When the left wing of a drone is pushed onto the body, its elevon must couple to a servo-driven claw by itself. This part is the elevon's half of the coupling.

Hinge line as datum: u outboard, v aft, z up, in mm.
- Claw: two jaws around z = 0, 7.2 thick overall. The slot is 1.9 wide at u = 0 and widens by 0.6 degrees a side. Its floor runs from (6, 9.5) to (39, 28); the jaws end outboard along a line from (35, 12) to (45, 25). Toward that end the slot flares by 18 degrees a side, to 4.6 wide.
- The wing arrives at 25 degrees to the hinge line, square to the body.
- Elevon: foam with its top at z = 0 and its root edge, beside the jaws, from (35.4, 8.3) to (47.9, 22.5); 3 mm of it must stay above any insert.
- Torque tube: 4 mm round, from u = 39 outboard, at v = 14, z = -6.6.

The servo can stall at 0.4 N m, which is 22 N at the jaws. Play should stay under half a degree. 1,500 a year.

A thin tongue has to take 22 N, so the fitting is moulded in glass-filled nylon.

The tongue is a wedge with the slot's own angle, 0.08 mm smaller on each side: easy to enter. Between the jaws' flare and its own thinned edges it first touches at about v = 22.5, so once home it has 0.2 degrees of play each way, or 0.4 in all. With 0.1 mm a side it would have 0.25 degrees each way; that is half a degree in all, which is not under the limit. Its leading edges thin down to 0.8 mm at 15 degrees, to find the slot.

The tongue lies at hinge height, but the tube lies 6.6 mm lower. An upright web just outside the jaws links them. It is 1.8 mm thick and 19 mm long; 22 N at about 10 mm bends it with some 20 MPa.

From the web's foot a plate runs out to u = 75. Between the 3 mm of foam above and the tube below there is room for 1.6 mm, and that is its thickness. Two ribs under it hold the tube over 33 mm. At stall the glue there carries 200 N on about 200 mm², or 1 MPa.

The model, in CadQuery:

```python
"""Left root fitting."""

import math
import cadquery as cq

ROD_D = 4
ROD_V = 14
ROD_U = (39, 399)
RISER, RISER_U = [(33, 8.3), (45.5, 22.5)], 2.4
TONGUE, TONGUE_EDGE, TONGUE_LEAD = [(38, 25.5), (25, 17.5), (27, 11)], 0.8, 15
FITTING_END, FITTING_Z, FITTING_T, FITTING_RIB = 75, -3, 1.6, 1
SLOT_HALF, SLOT_DRAFT, JAW_PLAY = 0.95, 0.6, 0.08


def sin(a):
    return math.sin(math.radians(a))


def cos(a):
    return math.cos(math.radians(a))


def tan(a):
    return math.tan(math.radians(a))


def prism(corners, z0, z1):
    """An outline drawn at z0 and extruded to z1."""
    return cq.Workplane("XY").workplane(offset=z0).polyline(corners).close().extrude(z1 - z0)


def riser(side):
    return [(u + side * RISER_U, v) for u, v in RISER]


def slot_wedge(more=0):
    """The room between the connector's jaws, which opens outboard."""
    half = lambda u: SLOT_HALF + more + u * tan(SLOT_DRAFT)
    return (
        cq.Workplane("XZ")
        .polyline([(0, -half(0)), (60, -half(60)), (60, half(60)), (0, half(0))])
        .close()
        .extrude(50, both=True)
    )


def make_left_root_fitting():
    low = FITTING_Z - FITTING_T
    part = prism([RISER[0], *riser(1), RISER[1], *TONGUE], -3, 3).intersect(slot_wedge(-JAW_PLAY))
    for (u0, v0), (u1, v1) in zip(TONGUE, TONGUE[1:]):
        out = cq.Vector(v1 - v0, u0 - u1, 0).normalized() * sin(TONGUE_LEAD)
        for side in (1, -1):  # lead-in for the jaws
            plane = cq.Plane(
                origin=(u0, v0, side * TONGUE_EDGE / 2),
                xDir=(u1 - u0, v1 - v0, 0),
                normal=out + cq.Vector(0, 0, side * cos(TONGUE_LEAD)),
            )
            part = part.cut(cq.Workplane(plane).rect(200, 200).extrude(10))
    part = part.union(prism([*RISER, *riser(1)[::-1]], low, 0))
    part = part.union(
        prism([*RISER, (FITTING_END, RISER[1][1]), (FITTING_END, RISER[0][1])], low, FITTING_Z)
    )
    for side in (1, -1):
        rib = cq.Workplane(
            "XY", origin=(ROD_U[0] + 3, ROD_V + side * (ROD_D + FITTING_RIB) / 2, low - 2)
        ).box(FITTING_END - ROD_U[0] - 3, FITTING_RIB, 2, centered=(False, True, False))
        part = part.union(rib)
    return part


result = make_left_root_fitting()
```
